An air bearing pad has to be pressed onto its track by springs, and free to tilt. Please design the piece between pad and springs. All heights are from the centre of the pad's ball seat, upwards.

- Pad: a drilled 118° seat for an 8 mm ball. A snap ring at 1.85 mm, with a 7.3 mm opening, holds the ball in. The pad's collar ends at 3.5 mm.
- Guide: a steel sleeve with a 10.2 mm bore from 6 to 24.5 mm. A 5.5 mm hole continues above.
- Springs: disc springs with a 5.2 mm hole, filling the bore from 16.5 to 24.5 mm when loaded. They need centring.
- A snap ring in the sleeve at 8.1 mm, of 0.8 mm wire with a 9.4 mm opening, must catch your part when the pad is off.

Force is 400 N along the axis, with movements of hundredths of a millimetre. 1400 a year.

One turned piece does four jobs: ball joint, slide, spring seat and spring guide. Quenched and tempered 42CrMo4 suits the ball's small contact and the sliding barrel.

The 8 mm ball runs into a 6.4 mm neck. The neck passes the pad ring's 7.3 mm opening with room to tilt, while the ball is held. At 400 N the neck carries only 12 MPa.

The barrel is 10.12 mm in diameter, which leaves 0.08 mm in the bore, and 7 mm long, from 9.5 to 16.5 mm. Its upper face takes the springs. Its lower edge is wider than the sleeve ring's 9.4 mm opening and stands 1 mm above the wire, so the ring stays clear in use and catches the plunger when the pad is removed.

A 5 mm pin centres the discs. It is 9 mm long, so it reaches 1 mm into the hole above and no disc can slip off its end.

CAD program (CadQuery, mm):

```python
"""Plunger. z = 0 is the pad's running face; the ball's centre, from which the brief measures, is at z = 14."""

import cadquery as cq

BALL_R = 4
BALL_Z = 14
NECK_R = 3.2
PLUNGER_D, PLUNGER_Z, STACK_L, PIN_D = 10.2, (23.5, 30.5), 8, 5


def turned(profile):
    """Revolves (radius, z) about z."""
    return cq.Workplane("XZ").polyline(profile).close().revolve(360, (0, 0), (0, 1))


def ball_end(shoulder):
    """Ball and neck, up to that height."""
    centre = cq.Workplane("XY", origin=(0, 0, BALL_Z))
    neck = centre.circle(NECK_R).extrude(shoulder - BALL_Z)
    return cq.Workplane("XY", origin=(0, 0, BALL_Z)).sphere(BALL_R).union(neck)


PLUNGER_R, PLUNGER_TIP = PLUNGER_D / 2 - 0.04, PLUNGER_Z[1] + STACK_L + 1
PLUNGER_PROFILE = [(0, PLUNGER_Z[0]), (PLUNGER_R - 0.3, PLUNGER_Z[0]), (PLUNGER_R, PLUNGER_Z[0] + 0.3), (PLUNGER_R, PLUNGER_Z[1]), (PIN_D / 2, PLUNGER_Z[1]),
                   (PIN_D / 2, PLUNGER_TIP - 0.5), (PIN_D / 2 - 0.5, PLUNGER_TIP), (0, PLUNGER_TIP)]

plunger = turned(PLUNGER_PROFILE).union(ball_end(PLUNGER_Z[0]))

result = plunger
```
